Background: inside a drone's wing panel, a 3 mm rib passes load between two tubes and is too weak alone. At its joiner hole it would reach about 52 MPa. Design a reinforcement that is bonded to its outboard face.

Requirements, measured from the joiner's axis:
- joiner tube, 20 mm, square to the rib;
- spar tube, 20 mm, raked 27° aft, 74 mm aft and level;
- peg, 10 mm, 158 mm aft and 9.5 mm below; it ends 2 mm beyond the rib's outboard face;
- cable bundle, up to 34 × 13 mm, 122 mm aft and 3 mm below;
- wing section: nose 90 mm ahead and 3 mm above, chord 382 mm, pitched 3.3° nose up, with the skins 41 mm apart at the joiner;
- 450 N up on one tube and down on the other, which is 33 N·m in the rib's plane;
- bring the stress down to half;
- 200 a year, -30 to +40 °C.

Halving the stress means doubling the thickness over the loaded length, and only there. I use a second 3 mm layer of birch plywood, cut by laser. The joiner's hole lies 2.4 mm below the middle of the section, which leaves 12.8 mm of wood above it and 8.1 mm below. There the net section of both layers has a modulus of 2 × 640 mm³ at its lower edge, so 33,000 N·mm gives 26 MPa, half of the bare rib's 52 MPa.

The piece runs from 24 mm ahead of the joiner's axis to about 17 mm behind the peg's. Ahead of that the rib carries only the skin, and more wood would be dead weight. Its upper and lower edges follow the skins, which gives it the full height of the wing.

The joiner and peg have round holes with 0.2 mm for glue. The spar crosses at a slant, so its hole is a slot about 24 mm long. A 36 × 15 mm slot passes the cables. There are no lightening holes, as the wood between joiner and spar is what does the work.

The model, in FreeCAD:

```python
"""Peg doubler, lying flat: x aft along the wing's chord, which is pitched 3.3° from level, and y up. The joiner's axis is at x 460.3, y 2.4."""

import math
import FreeCAD as App
import Part
from FreeCAD import Vector

BOND, EDGE_BOND = 0.2, 0.16  # glue lines: on faces, and between the wing skins' edges
PLY = 3
FAR = 2000
APEX_X, SWEEP, ROOT_CHORD, TAPER = 199.5, 0.56, 422.5, 0.1315  # sweep and taper in mm a mm of span
WING_Z, INCIDENCE, DIHEDRAL = 55, 3.3, 1.05
FOIL = {1: (0.177, 0, 0.075), -1: (0.14, -0.15, 0.095)}  # shape terms of the upper and the lower side
REFLEX = (0.125, 0.09)  # shape terms of the reflex, which grows from the seam to the tip and trims the wing with its elevons neutral
SEAM_Y = 211
SEAM_GAP = 0.6
TIP_Y = 1404.5
PANEL_RIB_Y = (SEAM_Y + SEAM_GAP / 2, 300, 385)
SPAR_SHARE = 0.43
SPAR_D = 20
SPAR_Y = (206, 1382)
CABLE_WAY = 0.555
CABLE_SLOT = (36, 15)
DOUBLER_X = [(436, 514), (436, 636), (432, 600)]  # on the first three panel ribs
JOINER_AT = (460, 36.5)
JOINER_D = 20
PEG_AT = (618, 27)
PEG_D = 10
WING = App.Placement(Vector(0, 0, WING_Z), App.Rotation(Vector(0, 1, 0), INCIDENCE) * App.Rotation(Vector(1, 0, 0), DIHEDRAL))
TO_WING = WING.inverse()


def leading_edge(y):
    return APEX_X + SWEEP * y


def chord(y):
    return ROOT_CHORD - TAPER * y


def foil(y, share, face):
    """A point on the inside of the upper (1) or lower (-1) skin."""
    (a, b, c), outboard = FOIL[face], max(y - SEAM_Y, 0) / (TIP_Y - SEAM_Y)
    terms = face * chord(y) * (a + b * share + c * share ** 2) - outboard * chord(TIP_Y) * (REFLEX[0] * share + REFLEX[1] * share ** 2)
    return Vector(leading_edge(y) + share * chord(y), y, math.sqrt(share) * (1 - share) * terms + face * EDGE_BOND / 2)


def camber(y, share):
    return (foil(y, share, 1) + foil(y, share, -1)) * 0.5


def skin_point(y, t, face, out):
    """The point so far outside the foil, at the root t of the chord's share."""
    point = foil(y, t * t, face)
    run = foil(y, (t + 1e-5) ** 2, face) - point
    normal = Vector(-run.z * face, 0, run.x * face).normalize() if t else Vector(-1, 0, 0)
    return point + normal * out


def flat(point):
    return Vector(point.x, point.z, 0)


def foil_curve(y, face, out):
    last, steps = 1 + min(out, 0) * 6 / chord(y), 14  # what lies inside the skins ends short of the trailing edge
    points = [flat(skin_point(y, last * k / steps, face, out)) for k in range(steps + 1)]
    curve = Part.BSplineCurve()
    curve.interpolate(Points=points, Parameters=[float(k) for k in range(steps + 1)])
    return points[0], points[-1], curve.toShape()


def wing_section(y, out):
    upper_nose, upper_tail, upper = foil_curve(y, 1, out)
    lower_nose, lower_tail, lower = foil_curve(y, -1, out)
    return Part.Face(Part.Wire([upper, Part.makeLine(upper_tail, lower_tail), lower, Part.makeLine(lower_nose, upper_nose)]))


def in_wing(x, y, z):
    return TO_WING.multVec(Vector(x, y, z))


def slot(centre, length, width):
    r, h = width / 2, (length - width) / 2
    a, b, c, d = (centre + Vector(x, y, 0) for x, y in ((-h, -r), (h, -r), (h, r), (-h, r)))
    edges = [
        Part.makeLine(a, b),
        Part.Arc(b, centre + Vector(h + r, 0, 0), c).toShape(),
        Part.makeLine(c, d),
        Part.Arc(d, centre - Vector(h + r, 0, 0), a).toShape(),
    ]
    return Part.Face(Part.Wire(edges)).extrude(Vector(0, 0, PLY))


SPAR_ENDS = [camber(y, SPAR_SHARE) for y in SPAR_Y]
SPAR_WAY = (SPAR_ENDS[1] - SPAR_ENDS[0]).normalize()


def rib(y, reach):
    """The plywood rib whose inboard face is at y, lying flat: x as in the wing, y up"""
    middle = y + PLY / 2
    nose, end = reach

    # a square edge has to fit at both faces
    profile = wing_section(y, -0.15).common(wing_section(y + PLY, -0.15))
    profile = profile.common(Part.makePlane(end - nose, FAR, Vector(nose, -FAR / 2, 0)))
    plate = profile.Faces[0].extrude(Vector(0, 0, PLY))

    openings = []
    for at, d in ((JOINER_AT, JOINER_D), (PEG_AT, PEG_D)):
        openings.append(Part.makeCylinder((d + BOND) / 2, PLY, flat(in_wing(at[0], middle, at[1]))))
    openings.append(slot(flat(camber(middle, SPAR_SHARE)), (SPAR_D + PLY * SPAR_WAY.x) / SPAR_WAY.y + BOND, SPAR_D + BOND))
    openings.append(slot(flat(cable_way(middle)), *CABLE_SLOT))
    return plate.cut(openings)


def cable_way(y):
    """The middle of the wires' way through the ribs."""
    return camber(y, CABLE_WAY)


k = 1

result = rib(PANEL_RIB_Y[k] + PLY, DOUBLER_X[k])
Part.show(result)
```
